At the inlet of a 40 mm fan, this piece carries a connector board and a guide pin into a switch's bay, 42.4 mm wide with its floor 21.15 mm below the fan's axis and a sill to ride over. From the axis and the fan's inlet face, seen from the fan: three M3 screws fasten into it on a 32 mm square (the upper right corner instead passes an M3 thumbscrew), the board's two clinched standoffs with 5.4 mm barrels stand 12.2 mm back and 13 mm to each side, with the underside of the board, 37.4 mm wide, 12 mm below the axis, and the pin, riveted by a 2.2 mm tail with its 3.4 mm collar countersunk flush at 90°, sits 16.3 mm left, 15.5 mm below and 20.4 mm back. The board takes 40 N toward the fan and the pin 20 N across it, 7 mm beyond its seat; a flat bundle of leads, 3.7 × 2.1 mm, passes 10.5 mm left near the floor, air needs at least 950 mm², and 100,000 are made yearly.

One blank of 1.5 mm DC01 does it all: a wall on the fan, a tray under the board, a tab for the pin. A single forming stroke raises the flanges, and the part is zinc plated at the end. The lower screw holes start only 1.2 mm above the wall's bend, so they are drilled and tapped after forming.

The wall's bend carries both loads. Two darts cross it at 45°, and the lead gaps stop above it, 3.7 mm over the tray's underside, so it stays unbroken. A 10.5 mm high lip on the pin's side stands between wall and tab with 0.1 mm at each end; when the tab is pushed back it butts there.

The air opening is a 37.6 mm circle cut flat above and below, about 1,050 mm². The bracket is 41 mm wide, and a 25° ramp at the tray's end climbs the sill. The tab remains the weak spot under a hard knock.

CAD program (FreeCAD, mm):

```python
"""Rear bracket. x counts back from the fan's inlet face, y to the left as seen from the fan, z up from the tray's underside, 21 below the fan's axis."""

from math import sqrt

import FreeCAD as App
import Part
from FreeCAD import Vector

HALF_HIGH = 21  # from the fan's axis down to the tray's underside
M3 = 3
M3_CLEAR = 3.4
FAN = 40
FAN_R = 4
FAN_HOLES = 32
LEAD_Y = 10.5
LEAD_WAY_W = 5
CORNER = FAN_HOLES / 2
THUMB, TIES = (-CORNER, CORNER), [(CORNER, CORNER), (CORNER, -CORNER), (-CORNER, -CORNER)]  # y, z of the long screws
CLINCH_D = 5.41
SHEET, BEND_R = 1.5, 0.8
BRACKET_W, BRACKET_TOP, OPENING_D, OPENING_TOP, SILL = 41, 20.4, 37.6, 17.4, 15.8
DART_R, DART_LEG = 2.5, 3  # two darts stiffen the wall's bend
GAP_FLOOR, RELIEF, BUTT = 3.7, 1.6, 0.1  # the lead gaps beside the sill stay above the bend; the lips butt on wall and pin tab, and brace them
LIP_END, LOW_LIP, HIGH_LIP = 15.6, 4.5, 10.5
TAB_X, TAB_W, TAB_H = 20.4, 9, 8.8
RAMP_X, RAMP_L, RAMP_ANGLE, TONGUE_TAPER = 23.2, 3.4, 25, 2
PIN_Y = 16.3
PIN_H = 5.5
TAIL_HOLE = 2.3
PIN_COLLAR_D = 3.4
STANDOFF_X = 12.2
STANDOFF_PITCH = 26
BEND_OUT = BEND_R + SHEET


def upright(shape):
    """The straight edges along z."""
    edges = []
    for edge in shape.Edges:
        if len(edge.Vertexes) == 2:
            a, b = edge.Vertexes[0].Point, edge.Vertexes[1].Point
            if abs(a.x - b.x) < 1e-6 and abs(a.y - b.y) < 1e-6:
                edges.append(edge)
    return edges


def plate(edges):
    """A piece of sheet on z = 0 within a closed outline."""
    return Part.Face(Part.Wire(edges)).extrude(Vector(0, 0, SHEET))


def folded(origin, turn, thickness, radius, angle, span, leg):
    """A flange: its bend over span (from, to) along the edge's x, and beyond it the flat solid leg. The edge lies at origin, turned about z; its y points off the sheet."""
    hinge = Vector(0, 0, thickness + radius)
    section = Part.makePolygon([
        Vector(span[0], 0, 0),
        Vector(span[0], 0, thickness),
        Vector(span[1], 0, thickness),
        Vector(span[1], 0, 0),
        Vector(span[0], 0, 0),
    ])
    bend = Part.Face(section).revolve(hinge, Vector(1, 0, 0), angle)
    flange = bend.fuse(leg.rotated(hinge, Vector(1, 0, 0), angle))
    return flange.rotated(Vector(0, 0, 0), Vector(0, 0, 1), turn).translated(origin)


def tab(a, b, length, radius, thickness):
    """A flat leg from a to b along x, with its far corners rounded."""
    leg = Part.makeBox(b - a, length, thickness, Vector(a, 0, 0))
    return leg.makeFillet(radius, [e for e in upright(leg) if e.CenterOfMass.y > length / 2])


def bracket_flanges():
    """Each flange of the tray: the edge it rises from (origin, turn), its angle, the span of its bend and its flat leg."""
    half, axis = BRACKET_W / 2, HALF_HIGH - BEND_OUT
    corner, tongue = BEND_OUT + RELIEF / 2, half - TAB_W - RELIEF

    opening_r = OPENING_D / 2
    sill_x, top_x = sqrt(opening_r**2 - SILL**2), sqrt(opening_r**2 - OPENING_TOP**2)
    gaps = []
    for y in (-LEAD_Y, LEAD_Y):
        gap = Part.makeBox(LEAD_WAY_W, axis, SHEET, Vector(y - LEAD_WAY_W / 2, GAP_FLOOR - BEND_OUT, 0))
        gaps.append(gap.makeFillet(0.8, upright(gap)))

    top_a, top_b = Vector(-top_x, axis + OPENING_TOP, 0), Vector(top_x, axis + OPENING_TOP, 0)
    sill_a, sill_b = Vector(-sill_x, axis - SILL, 0), Vector(sill_x, axis - SILL, 0)
    opening = plate([
        Part.Arc(top_a, Vector(-opening_r, axis, 0), sill_a).toShape(),
        Part.LineSegment(sill_a, sill_b).toShape(),
        Part.Arc(sill_b, Vector(opening_r, axis, 0), top_b).toShape(),
        Part.LineSegment(top_b, top_a).toShape(),
    ])
    opening = opening.multiFuse(gaps).removeSplitter()
    opening = opening.makeFillet(1.2, [e for e in upright(opening) if e.CenterOfMass.y > axis - SILL + 0.1])
    opening = opening.makeFillet(0.6, [e for e in upright(opening) if abs(e.CenterOfMass.y - axis + SILL) < 0.1])

    ties = [Part.makeCylinder(M3 / 2, SHEET, Vector(y, axis + z, 0)) for y, z in TIES]  # tapped
    thumb = Part.makeCylinder(M3_CLEAR / 2, SHEET, Vector(THUMB[0], axis + THUMB[1], 0))
    wall = tab(-half, half, axis + BRACKET_TOP, FAN_R, SHEET).cut(opening)
    for hole in ties + [thumb]:
        wall = wall.cut(hole)

    pin = Vector(-PIN_Y, PIN_H - BEND_OUT, 0)
    pin_tab = (
        tab(-half, TAB_W - half, TAB_H - BEND_OUT, 1, SHEET)
        .cut(Part.makeCylinder(TAIL_HOLE / 2, SHEET, pin))
        .cut(Part.makeCone(PIN_COLLAR_D / 2, 0, PIN_COLLAR_D / 2, pin))
    )
    return {
        "ramp": (Vector(RAMP_X, 0, 0), -90, RAMP_ANGLE, (-tongue, half - TONGUE_TAPER),
                 tab(-tongue, half - TONGUE_TAPER, RAMP_L, 2, SHEET)),
        "pin tab": (Vector(TAB_X - BEND_OUT, 0, 0), -90, 90, (corner - half, TAB_W - half), pin_tab),
        "wall": (Vector(BEND_OUT, 0, 0), 90, 90, (corner - half, half - corner), wall),
        "low lip": (Vector(0, BEND_OUT - half, 0), 180, 90, (-LIP_END, -corner),
                    tab(-LIP_END, -SHEET - BUTT, LOW_LIP - BEND_OUT, 1.2, SHEET)),
        "high lip": (Vector(0, half - BEND_OUT, 0), 0, 90, (corner, TAB_X - corner),
                     tab(SHEET + BUTT, TAB_X - SHEET - BUTT, HIGH_LIP - BEND_OUT, 2, SHEET)),
    }


def bend_relief(center, along):
    """A slot through the sheet, twice as long as it is wide, its length along a unit vector."""
    end = along * (RELIEF / 2)
    side = Vector(-end.y, end.x, 0)
    a, b = center - end, center + end
    return plate([
        Part.LineSegment(a - side, b - side).toShape(),
        Part.Arc(b - side, b + end, b + side).toShape(),
        Part.LineSegment(b + side, a + side).toShape(),
        Part.Arc(a + side, a - end, a - side).toShape(),
    ])


def tray():
    """The bracket's flat floor, between its bends."""
    half = BRACKET_W / 2
    lip, tongue, tab_root, notch = half - BEND_OUT, half - TAB_W - RELIEF, TAB_X - BEND_OUT, LIP_END + RELIEF
    outline = [(BEND_OUT, -lip), (notch, -lip), (notch, -half), (tab_root, -half), (RAMP_X, TONGUE_TAPER - half), (RAMP_X, tongue),
               (tab_root, tongue), (tab_root, lip), (BEND_OUT, lip), (BEND_OUT, -lip)]
    floor = Part.Face(Part.makePolygon([Vector(x, y, 0) for x, y in outline])).extrude(Vector(0, 0, SHEET))
    # corner reliefs
    cuts = [Part.makeCylinder(RELIEF / 2, SHEET, Vector(x, y, 0)) for x, y in [(BEND_OUT, -lip), (BEND_OUT, lip), (tab_root, lip)]]
    # bend reliefs
    cuts.append(bend_relief(Vector(LIP_END + RELIEF / 2, -lip, 0), Vector(0, 1, 0)))
    cuts.append(bend_relief(Vector(tab_root, tongue + RELIEF / 2, 0), Vector(1, 0, 0)))
    # standoffs
    for y in (-STANDOFF_PITCH / 2, STANDOFF_PITCH / 2):
        cuts.append(Part.makeCylinder(CLINCH_D / 2, SHEET, Vector(STANDOFF_X, y, 0)))
    for tool in cuts:
        floor = floor.cut(tool)
    return floor


def darts(radius):
    """The noses that press the darts, at 45 degrees across the wall's bend."""
    middle = DART_LEG / 2 - DART_R / sqrt(2)
    nose = Part.makeCylinder(radius, 4 * DART_LEG, Vector(0, 0, -2 * DART_LEG))
    nose = nose.rotated(Vector(0, 0, 0), Vector(0, 1, 0), 135)
    return nose.translated(Vector(middle, -LEAD_Y, middle)).fuse(nose.translated(Vector(middle, LEAD_Y, middle)))


inside = Part.makeBox(FAN, FAN, GAP_FLOOR - SHEET / 2, Vector(SHEET / 2, -FAN / 2, SHEET / 2))
bracket = tray()
for origin, turn, angle, span, leg in bracket_flanges().values():
    bracket = bracket.fuse(folded(origin, turn, SHEET, BEND_R, angle, span, leg))
bracket = bracket.removeSplitter()
bracket = bracket.fuse(darts(DART_R + SHEET).common(inside)).cut(darts(DART_R)).removeSplitter()

result = bracket
Part.show(result)
```
